This lever is one of a pair that shut round the rear of a screened network jack, push its wire cap home and form the fixed side of the cable grip; a small screwdriver must be able to part them again. In the shut position, with x from the jack's axis toward this lever's back, depth from the jack's front and z from mid-width, it turns in 1.8 mm seats at x 7.75, depth 15, |z| 6.35 to 7.25, and presses with 40 N on the cap's back at depth 26.6, clear of the cap's rim (radius 5.4, to depth 29.5). Shut, it lands on the jack's side pads at depth 15.1, x 0 to 2.4, |z| 7.25 to 8.1. The other lever's tongues reach 0.4 mm past the seam at x 0, at |z| 7.4 to 7.65 and depth 16 to 26. The other lever's arms end at depth 33.4 and offer eyes at x 4.4 to 6.4, |z| 5.9 to 7.05, reached past a pawl edge at |z| 6.7 by a groove ending at depth 32.8, while its saddle presses a 6.0 to 8.5 mm cable this way with up to 10 N, its teeth moving from x -0.9 to -4.2. A 2.5 mm tie goes round behind the arms, and the yearly need is 500,000.

Earth has to pass from the braid through this lever, and it has pivots, cams, lugs and a collar to carry, so it is one nickel-plated zinc casting from a two-part die.

The collar's bore, 5.3 mm in radius, has its surface at x 4.9. That is 5.8 mm from the saddle's teeth at rest, so a 6.0 mm cable is gripped, and 9.1 mm when they are pushed back. Its wall is 1.1 mm. A lip at the end, 0.8 mm high, leaves 2.9 mm behind the arms for the tie.

Each lug is 1.5 mm long and 0.75 mm wide, and stops 0.15 mm short of the groove's end. Its outer face at |z| 7.0 must pass the pawl at 6.7, so a ramp on its tip spreads the arm by 0.3 mm. A notch beside each lug takes the screwdriver. The cam ribs start at |z| 5.6, clear of the rim.

The part in CadQuery (millimetres):

```python
"""Catch wing: the lever, drawn shut with its back toward +x. A depth runs from the jack's front along -y."""

from math import radians, tan
import cadquery as cq

DRAFT = 0.5
LEAN = tan(radians(DRAFT))
PLAY, EDGE_R = 0.05, 0.25
END_PLAY = 0.2
HALF = 8.1  # half the width over wings and pads
SHOULDER = 15.1  # where each shut wing lands on the pads
PIVOT_X = 7.75
PIVOT_DEPTH = 15
STUB_D = 1.6
STUB_Z = 6.45
BACK, BACK_WALL, PLATE, LAP, LAP_THICK = 10, 0.8, 0.7, 0.5, 0.25
WING_FRONT = [(0, SHOULDER + 0.02), (2.6, SHOULDER), (3.6, 13.55), (8.4, 13.5, 1), (BACK, 15.3, 1.5)]
BACK_FROM = 19.3
CAM_X = 0.7
COLLAR_R, LIP_HIGH, LIP_LONG = 5.3, 0.8, 0.7
ARM_TAPER = 4
EYE_X, EYE_Z = (-6.4, -4.4), (5.9, 7.05)
PAWL = 0.3
LENGTH = 37.5
CATCH_COLLAR_X, CATCH_COLLAR_WALL = -0.4, 1.1
CATCH_COLLAR_EDGE, CATCH_COLLAR_Z, CATCH_LENGTH = 2.9, 4.5, 37
CATCH_CORNER, CATCH_INSIDE, CATCH_REAR, REAR_FROM = 28.9, 30, 30.9, 2.2
CATCH_SIDE = [(BACK, CATCH_CORNER, 1.5), (8.2, CATCH_REAR - PLAY, 1), (REAR_FROM, CATCH_REAR, 0.5), (0, CATCH_CORNER)]
NOTCH = [(7, CATCH_REAR), (7.3, CATCH_INSIDE), (BACK, CATCH_CORNER - 0.7), (BACK, CATCH_REAR)]
LUG_LONG, LUG_WIDE, LUG_TOP, LUG_RAMP, LUG_SLACK = 1.5, 0.75, 32.65, 0.55, 0.15
CAP_BACK = 26.3
BAND_HIGH = 0.3
RIM_R = 5.4
CAP_PRESS = CAP_BACK + BAND_HIGH + PLAY
CAM = [(9.4, CAP_PRESS - 1.4), (7.2, CAP_PRESS), (4, CAP_PRESS + PLAY, 8), (CAM_X, CAP_PRESS + 0.65, 0.3)]  # the wings' faces that bear on the cap
SIDE = cq.Plane(origin=(0, 0, 0), xDir=(1, 0, 0), normal=(0, 0, -1))  # sketches in x and depth
BOTH = (1, -1)


def end_view(depth):
    """The workplane for sketches in x and z."""
    return cq.Workplane("XZ", origin=(0, -depth, 0))


def along(xs, zs, depths):
    """Extrudes a rectangle from the first depth to the second."""
    return (
        end_view(depths[0])
        .center(sum(xs) / 2, sum(zs) / 2)
        .rect(abs(xs[1] - xs[0]), abs(zs[1] - zs[0]))
        .extrude(depths[1] - depths[0])
    )


def across(outline, zs):
    """Extrudes an outline in x and depth from the first z to the second. A corner's third number is its radius."""
    points = [corner[:2] for corner in outline]
    sketch = cq.Sketch().polygon(points + points[:1])
    for x, depth, *radius in outline:
        if radius:
            sketch = sketch.reset().vertices(cq.selectors.NearestToPointSelector((x, depth, 0))).fillet(*radius)
    return cq.Workplane(SIDE).workplane(offset=-zs[0]).placeSketch(sketch.reset()).extrude(zs[0] - zs[1])


def span(half, middle=0):
    return middle - half, middle + half


def wing_width(half):
    """A wing's width: half at the seam, drawn in toward its back, and along the arms that only the other lever has."""
    back, tip = half - (BACK + 1) * LEAN, half - BACK * tan(radians(ARM_TAPER))
    return (
        end_view(0)
        .polyline([(0, half), (-BACK, tip), (-BACK, -tip), (0, -half), (BACK + 1, -back), (BACK + 1, back)])
        .close()
        .extrude(LENGTH)
    )


def wing_shell(side, room_end):
    """Two side plates with their pivot stubs, the back wall, and all that lies behind the room."""
    inside = BACK - BACK_WALL
    room = (
        across([(-1, 0), (BACK + 1, 0), (BACK + 1, BACK_FROM), (inside, BACK_FROM), (inside, room_end - 1.5), (inside - 1.3, room_end - 0.1), (-1, room_end)], span(HALF))
        .intersect(wing_width(HALF - PLATE))
        .edges("|Y")
        .filter(lambda e: abs(e.Center().x - inside) < PLAY)
        .fillet(EDGE_R + PLAY)
    )
    stubs = (
        cq.Workplane("XY")
        .pushPoints([(PIVOT_X, -PIVOT_DEPTH, k * (STUB_Z + 0.5)) for k in BOTH])
        .cylinder(1, STUB_D / 2)
    )
    return (
        across(WING_FRONT + side, span(HALF))
        .intersect(wing_width(HALF))
        .edges("|Y")
        .filter(lambda e: e.Center().x > inside)
        .chamfer(EDGE_R / 2)
        .cut(room)
        .union(stubs)
    )


def barrel(x, radius, depths):
    """A cylinder along the cable."""
    return end_view(depths[0]).center(x, 0).circle(radius).extrude(depths[1] - depths[0])


def half_collar(centre, wall, edge, half, depths):
    """A shallow half collar for the cable's braid, not yet bored, with the lip that keeps the cable tie on."""
    collar = barrel(centre, COLLAR_R + wall, depths).intersect(along((edge, BACK), span(half), depths))
    lip_depths = (depths[1] - LIP_LONG, depths[1])
    lip = barrel(centre + LIP_HIGH, COLLAR_R + wall, lip_depths).intersect(
        along((edge, BACK), span(half + LIP_HIGH / 2), lip_depths)
    )
    return collar.union(lip)


plate, outer = HALF - PLATE, EYE_Z[1] - PLAY
lug = [(CATCH_REAR - 0.4, outer), (LUG_TOP - LUG_RAMP, outer), (LUG_TOP, outer - PAWL - PLAY), (LUG_TOP, outer - LUG_WIDE), (CATCH_REAR - 0.4, outer - LUG_WIDE)]
wing = (
    wing_shell(CATCH_SIDE, CATCH_INSIDE)
    .cut(along((-1, REAR_FROM), span(plate), (CATCH_CORNER, CATCH_REAR)))
    .union(half_collar(CATCH_COLLAR_X, CATCH_COLLAR_WALL, CATCH_COLLAR_EDGE, CATCH_COLLAR_Z, (CATCH_INSIDE, CATCH_LENGTH)))
    .cut(barrel(CATCH_COLLAR_X, COLLAR_R, (CATCH_CORNER, CATCH_LENGTH)))
)
for k in BOTH:
    wing = wing.union(
        across(CAM + [(CAM_X, CATCH_CORNER - 0.4), (REAR_FROM, CATCH_CORNER), (REAR_FROM, CATCH_INSIDE + 0.3), (8.5, CATCH_INSIDE + 0.3), (CAM[0][0], CATCH_CORNER - 0.7)],
               (k * (RIM_R + END_PLAY), k * (plate + 0.1)))
    )
    lug_outline = cq.Wire.makePolygon([cq.Vector(-EYE_X[0] - LUG_SLACK, -depth, k * z) for depth, z in lug], close=True)
    lug_solid = cq.Solid.extrudeLinear(cq.Face.makeFromWires(lug_outline), cq.Vector(-1, 0.15, 0).normalized() * LUG_LONG)
    wing = wing.union(cq.Workplane(obj=lug_solid))
    wing = wing.cut(across(NOTCH, (k * EYE_Z[0], k * (plate - 0.1))))  # for the screwdriver that spreads an arm
wing = wing.cut(along((-1, LAP), span(HALF - LAP_THICK), (PIVOT_DEPTH, CATCH_REAR)))  # the seam's rebate

result = wing
```
